Tall gas bottles ride on the turret of a heavy robot. Each stands on a shelf and needs holding, at half its height, against an upright plate.

- Bottle: 360 mm diameter, about 210 kg when charged.
- Plate: 50 mm thick. The bottle touches its face, so that face is 180 mm from the bottle's axis.
- The plate has two 22 mm holes, 190 mm either side of the bottle's axis, at the same height. Its back is free for nuts.
- Load: allow the bottle's full weight, 2.1 kN, for a crash stop of the turret and for transport.
- The bottle comes out for its periodic test, so it must release with a spanner.
- Six a year.

A U-bolt does the whole job in one piece: it goes round the bottle, through both holes, and two nuts draw the bottle against the plate.

It is 20 mm round bar in S355, threaded M20 at both ends and then bent. The bend's centreline has a radius of 190 mm, so the bar lies on the bottle and its legs meet the holes.

Each leg reaches 260 mm from the bottle's axis. The plate's back is at 230, and the last 30 mm take a locknut. The thread is 70 long and starts inside the plate, so the nut can pull tight even if the bottle is a little under size.

Away from the plate the load hardly matters: 2.1 kN on two M20 threads of 245 mm² is 4 MPa. But a crash stop throws the bottle mostly along the plate, and that would bend loose legs: 1.05 kN on each, 180 mm out, is 240 MPa in 20 mm bar, and twice that, past the yield of S355, if one leg takes it all. So the nuts must grip the bottle. With a friction of 0.15 that takes 14 kN, or 7 kN a leg. Tighten each nut with 40 N m beyond the locknut's own drag: this gives about 10 kN a leg, and 41 MPa in the thread. The bar's thickness follows from the 22 mm holes.

CAD program (FreeCAD, mm):

```python
"""Bottle strap. A U-bolt about the bottle's axis."""

import FreeCAD as App
import Part
from FreeCAD import Vector

BOTTLE_D = 360
WING_T = 50
STRAP_D = 20
STRAP_R = (BOTTLE_D + STRAP_D) / 2
STRAP_LEG = BOTTLE_D / 2 + WING_T + 30

path = Part.Wire([
    Part.makeLine(Vector(STRAP_R, -STRAP_LEG, 0), Vector(STRAP_R, 0, 0)),
    Part.Arc(Vector(STRAP_R, 0, 0), Vector(0, STRAP_R, 0), Vector(-STRAP_R, 0, 0)).toShape(),
    Part.makeLine(Vector(-STRAP_R, 0, 0), Vector(-STRAP_R, -STRAP_LEG, 0)),
])
profile = Part.Wire(Part.makeCircle(STRAP_D / 2, Vector(STRAP_R, -STRAP_LEG, 0), Vector(0, 1, 0)))
strap = path.makePipeShell([profile], True, False)

result = strap
Part.show(result)
```
